This insulating base carries the line side of a three-pole 600 V, 200 A fused switch, indoors, 1,500 a year. With x from the first pole, y from the blade shaft's axis and z from the supporting brackets (M6 at x -26 and 203, y -10 and 20), the poles stand at x 0, 72 and 144, and each has a 3 x 26 mm contact rising through the base at y 57, an M8 terminal 19 mm beside it under an arc chute's flat foot, a hinge post, and a fuse clip at y -50.1 with M5 screws 16 mm either side. Fuse blades, 28.6 x 4.8 mm, are centred at z 55, end at y -29.8 and push sideways with an estimated 700 N in a fault; 13.3 mm leads run 14.4 mm below z 0; phases need 25.4 mm of air or a barrier; the mechanism limits x to -36.5 and the box y to 86.

Live copper on both faces and barriers between the phases call for one insulating moulding. I compression-mould it in BMC, parted at the plate's underside, with 1° of draft on the main walls.

The plate is 10 mm thick. Barriers 5 mm thick stand midway between poles, 50 mm high beside the fuse clips and 15 mm beside the contacts, because 72 mm pitch doesn't leave 25.4 mm of air everywhere.

Each clip has hexagonal pockets that hold its M5 nuts. The M8 terminals have 16.4 mm holes for steel sleeves, so the bolts clamp metal and not plastic that creeps. Their heads sink into pockets 7.5 mm deep, and the chute lies flat over them.

A fork behind each clip, slotted 5.8 mm wide at the mouth, seats the fuse blade's lower edge and takes the sideways push off the copper; a fault test must confirm it. Under the plate, six slotted bosses take the leads and their clamps.

CAD program (FreeCAD, mm):

```python
"""Switch base.

The brief's x 0, y 0 is x 80, y 128 here; z 0 is the same. BASE_Z, DECK, CONTACT_Z, FUSE_Z, CLEAT_Z
and the 104 in CROSSBAR count from 65 below z 0.
"""

import math
import FreeCAD as App
import Part
from FreeCAD import Vector

COPPER = 3
PLAY, DRAFT, PIN_DRAFT = 0.3, 1, 0.6
M6_HOLE = 6.6
PILOT = 3.4
SIDES = (-1, 1)
CROSSBAR = (128, 104)
POLE_PITCH = 72
POLES = [80 + k * POLE_PITCH for k in range(3)]
BARRIERS = [x + POLE_PITCH / 2 for x in POLES]
BASE_Z, BASE = 65, 10
DECK = BASE_Z + BASE
BRACKETS = [(54, 133, 0), (283, 133, 180), (26, -175, 0), (272, -175, 180)]  # x, y, turn
BRACKET_PITCH = 30
BASE_SCREWS = [(x, y + s * BRACKET_PITCH / 2) for x, y, _ in BRACKETS for s in SIDES]
BLADE_LENGTH = 57
CONTACT_Y, CONTACT_Z, CONTACT_WIDTH, TERMINAL = CROSSBAR[0] + BLADE_LENGTH, BASE_Z - COPPER, 26, 19
LIMITER, POCKET = 16, 7.5  # terminal bolts clamp on a steel sleeve, never on the moulding
CHUTE_Y = CROSSBAR[0] + 42
CHUTE_SCREWS = [(-26, 9), (-26, 30)]
HOOD = (-15, 33, -65.8, 0)
HOOD_SCREW = (-22, -6)
FUSE = 244.5
FUSE_BLADE = (4.8, 28.6)
CLIP_GAP = 177.8
FUSE_Y = -24
FUSE_Z = 120
JAW = 2
JAW_WIDTH = 26
JAW_SCREW = 16
STRAP_HALF = 23
LINE_CLIP = FUSE_Y + (CLIP_GAP + JAW_WIDTH) / 2
FORK, FORK_AT, STRAP_TAB = (17, 12.4), 19.7, 19  # from the clip: the fork outward, the screws inward
POST_SCREWS = [(-JAW_SCREW, -STRAP_TAB), (20, 62)]
BARREL = 16.5
LEAD = 13.3
LEAD_Z = BARREL / 2 + 0.1
CLEAT_Z = CONTACT_Z - COPPER - LEAD_Z - LEAD / 2
CLEAT_SCREW = 13
CLEAT_X = 220
CLEAT_Y = 122
CLEATS = [*[(x + TERMINAL, CLEAT_Y, 0) for x in POLES], (POLES[0] + TERMINAL, 52, 0), (CLEAT_X, -42, 90), (CLEAT_X, 4, 90)]  # x, y, turn
ORIGIN, UP = Vector(0, 0, 0), Vector(0, 0, 1)


def inset(rise, draft):
    return abs(rise) * math.tan(math.radians(draft))


def outline(points, radius, inward=0, z=0):
    """Wire round anticlockwise points, with rounded corners, drawn inward."""
    points = [Vector(x, y, z) for x, y in points]
    corners = []
    for before, point, after in zip(points[-1:] + points[:-1], points, points[1:] + points[:1]):
        u, v = (point - before).normalize(), (after - point).normalize()
        bisector = Vector(-u.y - v.y, u.x + v.x, 0) * (1 / (1 + u.dot(v)))
        corner = point + bisector * inward
        turn = 1 if u.cross(v).z > 0 else -1
        r = radius - turn * inward if radius else 0
        half = u.getAngle(v) / 2
        reach = r * math.tan(half)
        middle = corner + bisector * (turn * r * (1 - math.cos(half)))
        corners.append((corner - u * reach, middle, corner + v * reach))
    edges = []
    for (start, middle, end), following in zip(corners, corners[1:] + corners[:1]):
        if radius:
            edges.append(Part.Arc(start, middle, end).toShape())
        edges.append(Part.LineSegment(end, following[0]).toShape())
    return Part.Wire(edges)


def block(points, radius, rise, draft=DRAFT):
    """Drafted prism, up or down from z = 0."""
    return Part.makeLoft([outline(points, radius), outline(points, radius, inset(rise, draft), rise)], True, True)


def rectangle(width, height):
    x, y = width / 2, height / 2
    return [(-x, -y), (x, -y), (x, y), (-x, y)]


def cone(diameter, rise, draft=DRAFT, angle=360):
    """Drafted pin, up or down from z = 0."""
    r = diameter / 2
    tip = r - inset(rise, draft)
    if rise < 0:
        return Part.makeCone(tip, r, -rise, Vector(0, 0, rise), UP, angle)
    return Part.makeCone(r, tip, rise, ORIGIN, UP, angle)


def arm(length, width, rise):
    """Drafted slot along y, up or down from z = 0."""
    r = width / 2
    tip = r - inset(rise, DRAFT)
    y = -length / 2
    section = Part.Face(Part.makePolygon([Vector(-r, y, 0), Vector(r, y, 0), Vector(tip, y, rise), Vector(-tip, y, rise), Vector(-r, y, 0)]))
    end = cone(width, rise, angle=180).translated(Vector(0, length / 2, 0))
    return section.extrude(Vector(0, length, 0)).fuse([end, end.rotated(ORIGIN, UP, 180)]).removeSplitter()


def spread(shape, centres, z=0):
    return [shape.translated(Vector(x, y, z)) for x, y in centres]


def ribs(height, rise, y0, y1, places=BARRIERS[:2]):
    """Phase barriers on a base."""
    return spread(arm(y1 - y0, 5, rise), [(x, (y0 + y1) / 2) for x in places], height)


def base_plate(corners, clip, side, screws):
    """With the seats of three fuse clips, and blind bosses for tapping screws."""
    nuts = [(x + s * JAW_SCREW, clip) for x in POLES for s in SIDES]
    fork_height = FUSE_Z - DECK
    base = block(corners, 4, BASE)
    solids = ribs(BASE, COPPER + JAW, clip - 12, clip + 8, [x + s * (STRAP_HALF + 2.7) for x in POLES for s in SIDES])  # keep the jaws square
    solids += spread(block(rectangle(*FORK), 2, fork_height), [(x, clip + side * FORK_AT) for x in POLES], BASE)  # forks seat the fuses, and hold them in a fault
    solids += spread(cone(10, -4), screws)
    base = base.fuse(solids).removeSplitter()

    cuts = spread(block(rectangle(FUSE_BLADE[0] + 1, FUSE + 3), 0, -FUSE_BLADE[1] / 2), [(x, FUSE_Y) for x in POLES], BASE + fork_height)
    # the jaws clamp metal on metal, and their nuts are held from turning
    corner = 8.4 / 2 / math.cos(math.pi / 6)
    hexagon = [(corner * math.cos(k * math.pi / 3), corner * math.sin(k * math.pi / 3)) for k in range(6)]
    cuts += spread(block(hexagon, 0, -POCKET), nuts, BASE)
    cuts += spread(cone(PILOT, -BASE - 1, PIN_DRAFT), screws, BASE)
    cuts += spread(cone(M6_HOLE, -BASE - 1, PIN_DRAFT), BASE_SCREWS, BASE)
    base = base.cut(cuts)
    return base.cut(spread(cone(11, -1.2), nuts, BASE)).removeSplitter()


terminals = [(x + TERMINAL, CONTACT_Y) for x in POLES]
cleats = [App.Placement(Vector(x, y, 0), App.Rotation(UP, turn)).toMatrix() for x, y, turn in CLEATS]
screws = [(x + dx, y + dy) for x in POLES for y, places in ((LINE_CLIP, POST_SCREWS), (CHUTE_Y, [*CHUTE_SCREWS, HOOD_SCREW])) for dx, dy in places]

base = base_plate([(45, 44), (CLEAT_X - 20, 44), (CLEAT_X - 8, -64), (CLEAT_X + 8, -64), (CLEAT_X + 20, 44), (264, 44), (264, 106), (291, 106),
                   (291, 160), (264, 160), (264, 212), (45, 212)], LINE_CLIP, 1, screws)
solids = ribs(BASE, 15, 100, 207, BARRIERS)
solids += ribs(BASE, 50, 48, 108)
solids += ribs(BASE, 15, CROSSBAR[0] - 11.8, CROSSBAR[0] + 11.8, [x + HOOD[0] + 1 for x in POLES])  # close the foot of the shaft's opening in the hood over each pole's blades
solids += ribs(0, -13, CLEAT_Y + 11, 207)
solids += ribs(0, -55, 163, 207, (POLES[0] - 16, BARRIERS[2]))  # finger guards beside the line terminals
solids += ribs(0, -13, -28, 70, [CLEAT_X])
cleat = arm(2 * CLEAT_SCREW, 11, CLEAT_Z - BASE_Z).rotated(ORIGIN, UP, 90)
solids += [cleat.transformed(place) for place in cleats]
solids += spread(cone(28, CONTACT_Z - BASE_Z), terminals)
base = base.fuse(solids).removeSplitter()

seat = [block(rectangle(LEAD + 0.1, 14), 0, LEAD - PLAY, PIN_DRAFT)]
seat += spread(cone(PILOT, LEAD - PLAY, PIN_DRAFT), [(s * CLEAT_SCREW, 0) for s in SIDES])
cuts = [tool.translated(Vector(0, 0, CLEAT_Z - BASE_Z)).transformed(place) for place in cleats for tool in seat]
cuts += spread(cone(25, -POCKET), terminals, BASE)
cuts += spread(block(rectangle(COPPER + 0.4, CONTACT_WIDTH + 0.6), 0, CONTACT_Z - DECK, PIN_DRAFT), [(x, CONTACT_Y) for x in POLES], BASE)
base = base.cut(cuts)
base = base.cut(spread(cone(LIMITER + 0.4, CONTACT_Z - DECK, PIN_DRAFT), terminals, BASE))

result = base.removeSplitter()
Part.show(result)
```
